Drips must not pass round a small battery drawer where it goes through a gauge's wall, and the drawer still has to slide out with a fingernail. The opening is 14.8 mm wide at its foot and 6.4 mm high, its sides leaning in by 1 degree; the drawer has a groove all round, 1.6 mm wide, whose floor lies 1.0 mm inside the opening's outline. Each gauge takes one, 50,000 a year, at 0 to 40 °C.

The seal slides at every battery change, so it needs a soft rubber and a light squeeze. Silicone of 50 Shore A, greased, does this, compression-moulded as a closed ring in the opening's own shape; a round O-ring stretched over the drawer would pull thin at the corners.

The section is 1.2 mm thick in a radial room of 1.0 mm. That is 0.2 mm of squeeze, or 17%, on every side. It is also 1.2 mm wide in the 1.6 mm groove, so the rubber has room to bulge and fills about 86% of the space.

The inside matches the groove's floor without stretch. The outer corners are rounded by 0.5 mm, and the outer edges by 0.4 mm, which leads the seal into the opening without rolling it out of its groove.

CAD program (FreeCAD, mm):

```python
"""Drawer seal."""

import math

import FreeCAD as App
import Part
from FreeCAD import Vector

DRAFT = 1
SEAM_Z = 14.4
NOTCH_W = 14.8
NOTCH_TOP = 20.8
SEAL_Y = 27.7
SEAL_T = 1.2
SEAL_SQUEEZE = 0.2


def runs_along_y(edge):
    """Whether the edge joins the two ends of the prism."""
    return abs(edge.Vertexes[0].Y - edge.Vertexes[-1].Y) > 0.01


def seal_section(more, length):
    """The notch's opening grown by more, as a prism along the drawer about the seal's middle."""
    bottom, top = SEAM_Z - more, NOTCH_TOP + more
    half_bottom = NOTCH_W / 2 + more
    half_top = half_bottom - (top - bottom) * math.tan(math.radians(DRAFT))
    y = SEAL_Y - length / 2
    outline = Part.makePolygon(
        [
            Vector(-half_bottom, y, bottom),
            Vector(half_bottom, y, bottom),
            Vector(half_top, y, top),
            Vector(-half_top, y, top),
            Vector(-half_bottom, y, bottom),
        ]
    )
    prism = Part.Face(outline).extrude(Vector(0, length, 0))
    if more > 0:
        prism = prism.makeFillet(0.5, [e for e in prism.Edges if runs_along_y(e)])
    return prism


seal = seal_section(SEAL_SQUEEZE, SEAL_T)
seal = seal.makeFillet(0.4, [e for e in seal.Edges if not runs_along_y(e)])
seal = seal.cut(seal_section(SEAL_SQUEEZE - SEAL_T, SEAL_T))

result = seal
Part.show(result)
```
